This gear is the last in a toy's wheel drive and turns the axle. 100,000 are needed a year.
- Driven by a PA6 pinion of 10 teeth, module 0.5, profile shift +0.3, on a shaft 12.5 mm away. The reduction is 4:1.
- It sits fast on a 3 mm steel axle, knurled to 3.2 mm over the crests.
- Torque 0.045 N m in use, 0.12 N m at most, both ways, at 110 rpm.
- Room along the axle: 4.5 mm, from the neighbouring gear's face to the lid's bearing. Room across: 21.5 mm.
- Greased, indoors, inside a closed case.

A ratio of 4:1 on a 10-tooth pinion makes 40 teeth. A profile shift of −0.3 balances the pinion's +0.3 and keeps the shafts at 12.5 mm; the tip diameter comes to 20.7 mm, inside the room.

Acetal runs well against the PA6 pinion and is moulded to size with its teeth finished. The face is 3.6 mm wide. At 0.12 N m a tooth carries 12 N, which is 12 / (3.6 × 0.5 × 0.35) = 19 MPa at its root.

There is no room for a hub, so the gear is a plain disc that grips the knurl over its whole width. The bore is 2.98 mm, with a small lead-in at each end so that the axle starts straight. All the teeth lie in one mould half, and the gate is on the flat back.

The part in FreeCAD (millimetres):

```python
"""Axle gear. Heights count along the axle from the floor of the drive's case; the neighbouring gear's face lies at 6.8."""

import math
import FreeCAD as App
import Part
from FreeCAD import Vector

Z = Vector(0, 0, 1)
KNURL_GRIP = 0.02  # a bore that takes a knurl is this much under size; the crests, 0.2 over size, are left off
FINE = 0.5
WHEEL_TEETH = 40
SHIFT, BACKLASH = 0.3, 0.16  # in modules
AXLE_D = 3
DRIVE_LAYERS = ((0.6, 3.4), (4.0, 6.8), (7.6, 11.2))  # faces of the three large wheels


def sin(degrees):
    return math.sin(math.radians(degrees))


def cos(degrees):
    return math.cos(math.radians(degrees))


def polar(radius, degrees, z=0):
    return Vector(radius * cos(degrees), radius * sin(degrees), z)


def profile(*points):
    """A half section (radius, height) for revolving about z."""
    return Part.Face(Part.makePolygon([Vector(r, 0, z) for r, z in points + points[:1]]))


def teeth(module, count, shift, z):
    """Involute teeth of 20 degrees at height z; one stands on x."""
    def involute(angle):
        return math.tan(angle) - angle

    pressure, pitch = math.radians(20), module * count / 2
    base, root, tip = pitch * math.cos(pressure), pitch - module * (1.25 - shift), pitch + module * (min(shift, 0.2) + 1)
    thick = module * (math.pi / 2 + 2 * shift * math.tan(pressure) - BACKLASH / 2)

    def flank(r, turn, hand):
        return polar(r, turn + hand * math.degrees(thick / 2 / pitch + involute(pressure) - involute(math.acos(base / max(r, base)))), z)

    foot, edges = max(root, base), []
    for turn in (360 * k / count for k in range(count)):
        if foot > root:
            edges.append(Part.LineSegment(flank(root, turn, -1), flank(foot, turn, -1)).toShape())
        edges.append(Part.Arc(*(flank(r, turn, -1) for r in (foot, (foot + tip) / 2, tip))).toShape())
        edges.append(Part.LineSegment(flank(tip, turn, -1), flank(tip, turn, 1)).toShape())
        edges.append(Part.Arc(*(flank(r, turn, 1) for r in (tip, (foot + tip) / 2, foot))).toShape())
        if foot > root:
            edges.append(Part.LineSegment(flank(foot, turn, 1), flank(root, turn, 1)).toShape())
        edges.append(Part.LineSegment(flank(root, turn, 1), flank(root, turn + 360 / count, -1)).toShape())
    return Part.Face(Part.Wire(edges))


def wheel(module, faces, count=WHEEL_TEETH, shift=-SHIFT):
    return teeth(module, count, shift, faces[0]).extrude(Z * (faces[1] - faces[0]))


def bore(d, faces):
    """A gear's bore, with a lead-in at each end."""
    low, high, r = *faces, d / 2
    section = profile((0, low), (r + 0.2, low), (r, low + 0.3), (r, high - 0.3), (r + 0.2, high), (0, high))
    return section.revolve(Vector(0, 0, 0), Z, 360)


result = wheel(FINE, DRIVE_LAYERS[2]).cut(bore(AXLE_D - KNURL_GRIP, DRIVE_LAYERS[2]))
Part.show(result)
```
